Design the turning body of a small crane's head. It fits over a fixed vertical spigot and carries the boom and its jack.

All heights are measured down from the spigot's top end:
- The spigot has two bearing lands of 79.5 mm diameter, at 0 to 60 and 273 to 340 mm, with a 78 mm waist between them. The fixed post, wider than the spigot, begins at 340 mm.
- A 6 mm cap closes the part's top and rests on the spigot's end.
- Brackets for boom and jack are welded to the outside, centred at 26 and 301 mm, all on one side. Doublers 3 mm thick tie the boom's brackets to the part's flanks.
- A 12 mm lock pin passes through a 13 mm cross hole in the spigot at 119 mm. The head must lock every 60°.
- Each land presses on the part with up to 14.2 kN.
- Both lands need greasing from outside through M6 x 1 nipples. Their threads reach 3.9 mm in.
- Rain and salt; 2,000 a year.

Cold-drawn S355 tube, 90 x 4.5 mm, gives a bearing bore without machining. The bore is 81 mm within 0.4, so the play on the lands is 1.1 to 1.9 mm. The head can lean by about 1.5 / 333, or 0.26°, which a crane can stand. Each land's 14.2 kN spreads over 60 x 79.5 mm, only 3 MPa.

The length is 333 mm: level with the spigot's top, covering 60 mm of the lower land and stopping 7 mm above the post. The brackets then sit almost level with the lands. The jack's sideways push passes straight through the wall to the lower land. The boom's brackets pull outward, so their force runs round the tube to the back of the upper land, and the doublers help the wall to carry it.

Three 13 mm cross holes, 60° apart and 119 mm from the top, give six pairings with the spigot's single hole.

Two M6 holes lie over the middles of the lands, 140° round from the brackets. The 4.5 mm wall keeps the nipples' 3.9 mm of thread out of the bore.

The tube is sawn, drilled on an indexing jig and tapped. After welding it is powder-coated with the bore masked.

The model, in CadQuery:

```python
"""Sleeve, upright, with its lower end at z = 0 and its top, level with the spigot's, at z = 333.

The brackets are on the +X side. SLEEVE_Z and LOCK_Z are heights above the crane's foot.
"""

import cadquery as cq

LAND_L = 60
SLEEVE_D, SLEEVE_L, SLEEVE_Z = 90, 333, 701
SLEEVE_WALL = 4.5  # cold-drawn tube to EN 10305-1, bore 81 +-0.4
SLEEVE_TOP = SLEEVE_Z + SLEEVE_L
LOCK_Z = 915
LOCK_HOLES = 6
NIPPLE_ZS = (SLEEVE_Z + LAND_L / 2, SLEEVE_TOP - LAND_L / 2)
NIPPLE_TURN = 140
PIN_HOLE = 13


def tube(d, wall, length):
    return cq.Workplane("XY").circle(d / 2).circle(d / 2 - wall).extrude(length)


sleeve = tube(SLEEVE_D, SLEEVE_WALL, SLEEVE_L)

lock_pin = (
    cq.Workplane("YZ", origin=(0, 0, LOCK_Z - SLEEVE_Z))
    .circle(PIN_HOLE / 2)
    .extrude(SLEEVE_D, both=True)
)
for k in range(LOCK_HOLES // 2):
    sleeve = sleeve.cut(lock_pin.rotate((0, 0, 0), (0, 0, 1), k * 360 / LOCK_HOLES))

for z in NIPPLE_ZS:
    nipple = (
        cq.Workplane("YZ", origin=(0, 0, z - SLEEVE_Z))
        .circle(3)  # M6 for the DIN 71412 nipples
        .extrude(SLEEVE_D)
        .rotate((0, 0, 0), (0, 0, 1), NIPPLE_TURN)
    )
    sleeve = sleeve.cut(nipple)

result = sleeve
```
